- Front air intake of a floor-standing chiller. It hides the condenser and comes off by hand for cleaning.
- Datum: x from the centreline, z from the floor, y forward from the frame's front face.
- Air: 750 m³/h into a frame opening from x -148 to 148 and z 108 to 400.
- Held by four posts with 7.5 mm feet at x ±177, z 125 and 375. The feet sit on the grille in the plane y 3.2. Pulling it off takes about 40 N in all.
- Covers above start at z 400 and stand 53 forward; the faces should line up. The cover from x -10 to 204 stands 53 forward at its sides and bows out to 67 in its middle.
- Brake pedals pass below, up to z 38. The case is 413 wide.
- Shoes and cleaning cloths touch it. Quantity: 1,500 a year.

A shallow box of 1.2 mm DC01, 408 × 355 × 50 mm, fills the space and lines up with the covers; only the bowed one stands further out, by 13.5 mm in its middle. It is laser cut, bent and powder coated; at this volume a press tool would not pay.

Twelve slots of 326 × 19 mm each keep their metal as a slat, folded inward at 45°. Between a slat and the edge above it 11.9 mm stays clear, so the free area is 12 × 326 × 11.9 = 0.047 m² and the air enters at about 4.5 m/s.

The sides turn in again at the back by 34 mm. These returns give the posts a flat seat and stiffen the long edges. They end at x 170, outside the slots, so they block no air.

Folding the second bend closes the box section, so the sides come last, with a gooseneck punch that clears the returns. Laps close the corners.

CAD program (build123d, mm):

```python
"""Grille. x and z are as in the brief; y starts at the grille's front face, 53.2 ahead of the frame's, and runs back toward the frame."""

import math
from build123d import *

X, Y, Z = Vector(1, 0, 0), Vector(0, 1, 0), Vector(0, 0, 1)
SIDES = (-1, 1)
CUT = Mode.SUBTRACT
SKIN = 1.2
NOSE_HALF = 204
CORNER_GAP = 0.2
GRILLE_ZS, GRILLE_DEEP = (42, 397), 50
GRILLE_RETURN = 34  # its sides turn in to carry the posts
SLATS, SLAT_PITCH, SLAT_LONG, SLAT_WIDE, SLAT_ANGLE, SLOT_LONG, SLOT_HIGH, SLOT_TOP = 12, 25.5, 321, 17, 45, 326, 19, 366.5


def block(xs, ys, zs, mode=Mode.ADD):
    """A box between two values of each coordinate."""
    with Locations((min(xs), min(ys), min(zs))):
        Box(*(abs(b - a) for a, b in (xs, ys, zs)), align=Align.MIN, mode=mode)


def setback(t, angle=90, radius=None):
    """From a bend's outside corner to where the flat begins."""
    return ((radius or t) + t) * math.tan(math.radians(angle / 2))


def flange(a, b, out, up, t, high, angle=90, radius=None):
    """A bend and its leg. a to b is the outside corner; the sheet arrives along out and folds toward up; high counts from the corner."""
    a, b, outer = Vector(a), Vector(b), (radius or t) + t
    back = setback(t, angle, radius)
    centre = Vector(-back, outer)
    ray = [Vector(math.sin(math.radians(angle * k / 2)), -math.cos(math.radians(angle * k / 2))) for k in range(3)]
    leg = Vector(-ray[2].Y, ray[2].X) * (high - back)
    outside, inside = ([centre + r * size for r in ray] for size in (outer, outer - t))
    with BuildSketch(Plane(a, out, out.cross(up))) as section:
        with BuildLine():
            ThreePointArc(*outside)
            Polyline(outside[2], outside[2] + leg, inside[2] + leg, inside[2])
            ThreePointArc(*inside)
            Line(inside[0], outside[0])
        make_face()
    extrude(section.sketch, (b - a).length, dir=(b - a).normalized())


back, (low, top) = setback(SKIN), GRILLE_ZS
flat, corner = NOSE_HALF - back, back + SKIN
with BuildPart() as grille:
    block((-flat, flat), (0, SKIN), (low + back, top - back))
    for z, out in ((low, -Z), (top, Z)):
        flange((corner - NOSE_HALF, 0, z), (NOSE_HALF - corner, 0, z), out, Y, SKIN, GRILLE_DEEP)
        block((SKIN + CORNER_GAP - NOSE_HALF, NOSE_HALF - SKIN - CORNER_GAP), (corner, GRILLE_DEEP), (z, z - out.Z * SKIN))
    for s in SIDES:
        flange((s * NOSE_HALF, 0, low + back), (s * NOSE_HALF, 0, top - back), X * s, Y, SKIN, GRILLE_DEEP - back)
        block((s * NOSE_HALF, s * (NOSE_HALF - SKIN)), (corner, GRILLE_DEEP - back), (low, top))  # laps that close the corners
        flange((s * NOSE_HALF, GRILLE_DEEP, low + back), (s * NOSE_HALF, GRILLE_DEEP, top - back), Y, X * -s, SKIN, GRILLE_RETURN)
    for k in range(SLATS):
        root = SLOT_TOP - SLOT_HIGH - k * SLAT_PITCH
        block((-SLOT_LONG / 2, SLOT_LONG / 2), (0, SKIN), (root, root + SLOT_HIGH), CUT)
        fold = root + setback(SKIN, SLAT_ANGLE)
        flange((-SLAT_LONG / 2, 0, fold), (SLAT_LONG / 2, 0, fold), Z, Y, SKIN, SLAT_WIDE, SLAT_ANGLE)

result = grille.part
```
